At the upper end of a transformer coil, the end turns of two primary windings must be held away from the bobbin's cheek. The windings lie one over the other on a tube of 41 x 60.8 mm with 1.5 mm corners, and together build 7.2 mm. The cheeks are 53.4 mm apart. Every layer has 62 turns of wire 0.704 mm over its enamel, and the lower end needs the same room as this one. The surface path from these windings to the secondaries must be at least 8 mm; the 0.5 mm barrier between them and the secondaries' own 6 mm spacing count toward it. The coil runs at up to 130 °C and is varnished later. We need 4,000 a year.

Sixty-two turns take 62 x 0.704 = 43.6 mm of the 53.4 mm, so each end could have at most 4.9 mm. The surface path needs at least 8 - 6 - 0.5 = 1.5 mm. I choose 3.5 mm. That makes the path 10 mm and leaves 46.4 mm for the wire, which fills 94% of it, so the winder has some slack.

The margin is glass cloth tape, which stands the heat and soaks up varnish. It is wound on in step with the layers, so each layer's last turn has a wall to lean on. It ends up as a ring 7.2 mm thick, level with the outside of the windings, and the barrier above gets an even bed.

The model, in OpenSCAD:

```openscad
// Upper primary margin. Tape that keeps the end turns off the cheek; the tails are taped into the lower margins.

$fn = 96;

CORE_W = 114;
STACK = 57;
LEG = CORE_W / 6;  // outer legs, yokes and windows; the tongue is twice as wide
TONGUE_PLAY = 0.4;
STACK_PLAY = 0.8;
TUBE_WALL = 1.3;
TUBE_R = 1.5;
BORE_W = 2 * LEG + TONGUE_PLAY;
BORE_D = STACK + STACK_PLAY;
CROWN = 0.2;
TUBE_W = BORE_W + 2 * TUBE_WALL;
TUBE_D = BORE_D + 2 * (TUBE_WALL + CROWN);
PRIMARY_BUILD = 5 * 0.704;  // layers of 62 turns; the wire over its enamel, IEC 60317
PRIMARY_WRAP = 0.15;
MARGIN = 3.5;  // of tape at both ends: 10 of creepage round the barrier

module coil_outline(build) {
    r = TUBE_R + build;
    offset(r = r)
        square([TUBE_W + 2 * build - 2 * r, TUBE_D + 2 * build - 2 * r], center = true);
}

// A ring that takes the room of the coil's layers between two builds.
module coil_ring(under, over, height) {
    linear_extrude(height = height, center = true)
        difference() {
            coil_outline(over);
            coil_outline(under);
        }
}

coil_ring(0, 2 * PRIMARY_BUILD + PRIMARY_WRAP, MARGIN);
```
